A chuck finger's pivot pin travels along a fork and pushes sideways as it goes. A shoe on each pin end is to carry that push into the fork's cheek.

Measured from the fork's middle plane (x) and the chuck's face (z):
- Pin: 11.97 mm, turning in the shoe; its axis moves from z 16.5 to 38 mm; its ends reach x 19.4.
- Lever beside the shoe: flank at x 14.85.
- Way in the cheek: 16 mm wide, hardened, from x 15 to a floor at x 20. Its ends curve into the floor with R10, about z 14.1 and 40.6.
- The loaded flank is solid only to x 18.3; a relief hole runs behind that.
- Load per shoe 6.6 kN, square to the travel.
- Greased by surplus from the pin.
- 720 a year.

A round pin running straight in the way would touch it along a line. The shoe turns that into a flat contact. It is a small block, 15.95 mm wide and 18 mm long, with a 12 mm bore for the pin.

Its thickness, from x 14.95 to 19.8, uses nearly the whole way and leaves 0.1 mm to the lever. The way's curved ends would catch square corners at the ends of travel, so the back is tapered at both ends. It clears the curves by 0.07 mm at the closest.

Counting only the solid part of the flank, about 56 mm² carries 6.6 kN, or 118 MPa. That asks for hard, smooth, greased faces. The bore leaves only 2 mm of wall on each side, which asks for a tough core. Case-hardened 16MnCr5 gives both. The block is milled and drilled, then ground on both flanks and in the bore.

The model, in OpenSCAD:

```openscad
// Pivot shoe. The origin is on the pivot's axis, in the middle of the fork.

$fn = 96;

RUN = 0.05;  // off the shaft, on the diameter: sliding fits
PIVOT_D = 12;
WAY_W = 16;
SHOE_L = 18;
SHOE_X = [14.95, 19.8];
SHOE_TAPER = [2.7, 5];

eps = 0.01;

// The shoe seen from outside, (x, z): its back is tapered to clear the ends of the way.
module shoe_outline() {
    face = SHOE_X[0];
    back = SHOE_X[1];
    deep = SHOE_TAPER[0];
    long = SHOE_TAPER[1];
    end = SHOE_L / 2;
    polygon([
        [face, end], [back - deep, end], [back, end - long],
        [back, long - end], [back - deep, -end], [face, -end]
    ]);
}

module shoe() {
    difference() {
        rotate([90, 0, 0])
            linear_extrude(height = WAY_W - RUN, center = true)
                shoe_outline();
        translate([SHOE_X[0] - eps, 0, 0])
            rotate([0, 90, 0])
                cylinder(d = PIVOT_D, h = SHOE_X[1] - SHOE_X[0] + 2 * eps);
    }
}

shoe();
```
